Small toy wheels in hard plastic slip on smooth tables, so they get a tyre.

Datum: the wheel's axis and mid-plane.
- Rim: 23 mm radius at its edges and 23.15 mm beside a central bead, 11.8 mm wide. The bead is 2 mm wide and stands 0.6 mm higher.
- Rolling diameter, once fitted: 52 to 54 mm.
- Fitted by hand in the works, without glue. It must not creep or come off in play.
- Each driven wheel carries about 0.6 N and the undriven one 1.4 N. The driven pair together pulls up to 1.1 N before slip.
- It rolls on level tables and hard floors and mustn't mark them.
- It should look like a real tyre with tread.
- 150,000 a year.

Grip without glue comes from stretch. I mould the tyre with a 22.5 mm inside radius for a 23 mm rim, a stretch of 2.2%, and give it a groove for the bead so that it can't walk sideways. TPE is soft enough to pull over the bead by hand, and it is injection moulded without a curing step.

The outside is moulded at 26.2 mm radius and grows by about 0.4 mm when fitted, to some 53 mm across. It is crowned: the shoulders are at 24.1 mm, so the tyre rolls on its middle even if the wheel leans slightly. Width is 11.4 mm, just inside the rim's edges.

The tread is mostly for looks, so it stays shallow: 18 chevrons, 0.5 mm wide square across (0.6 mm measured round the tyre) and 0.35 mm deep. A fine groove round the crown lies where the mould parts and hides the line. About 2.7 mm of rubber remains under it.

The model, in build123d:

```python
"""Tyre."""

import math
from build123d import *

RIM_R = 23
RIM_W = 11.8
RIM_DRAFT = 0.15
BEAD_H, BEAD_W = 0.6, 2  # keeps the tyre on
TYRE_R, TYRE_W, TYRE_SHOULDER_R = 26.2, 11.4, 24.1
TYRE_STRETCH = 0.5  # it is moulded this much under the rim's radius
TREADS, TREAD_W, TREAD_DEPTH, TREAD_SWEEP = 18, 0.6, 0.35, 35


def rim_seat(less=0.0):
    """The rim's outside, from its bead to its edge."""
    r = RIM_R - less
    return [(r + RIM_DRAFT + BEAD_H, 0), (r + RIM_DRAFT + BEAD_H - 0.05, BEAD_W / 2 - 0.4), (r + RIM_DRAFT, BEAD_W / 2), (r, RIM_W / 2)]


edge, shoulder = TYRE_W / 2, TYRE_SHOULDER_R
seat = rim_seat(TYRE_STRETCH)[:-1] + [(RIM_R - TYRE_STRETCH, edge)]
out, floor = edge + 0.3, shoulder - TREAD_DEPTH - 0.3
sweep = math.tan(math.radians(TREAD_SWEEP)) * (out + 1)
with BuildPart() as chevron:
    with BuildSketch(Plane.XZ):  # the layer that the tread is cut in
        with BuildLine():
            ThreePointArc((floor, out), (TYRE_R - TREAD_DEPTH, 0), (floor, -out))
            Polyline((floor, out), (TYRE_R + 1, out), (TYRE_R + 1, -out), (floor, -out))
        make_face()
    revolve(axis=Axis.Z, revolution_arc=30)
    with BuildSketch(Plane.YZ):
        with BuildLine():
            vee = [(1 + sweep, out + 1), (1, 0), (1 + sweep, -out - 1)]
            Polyline(*vee, *[(y + TREAD_W, z) for y, z in reversed(vee)], close=True)
        make_face()
    extrude(amount=TYRE_R + 2, mode=Mode.INTERSECT)
with BuildPart() as part:
    with BuildSketch(Plane.XZ):
        with BuildLine():
            Polyline((shoulder, edge), *seat[::-1], *[(r, -z) for r, z in seat[1:]], (shoulder, -edge))
            ThreePointArc((shoulder, edge), (TYRE_R, 0), (shoulder, -edge))
        make_face()
        with Locations((TYRE_R, 0)):
            Rectangle(TREAD_DEPTH, TREAD_DEPTH, rotation=45, mode=Mode.SUBTRACT)  # centre groove
    revolve(axis=Axis.Z)
    with PolarLocations(0, TREADS):
        add(chevron.part, mode=Mode.SUBTRACT)

result = part.part
```
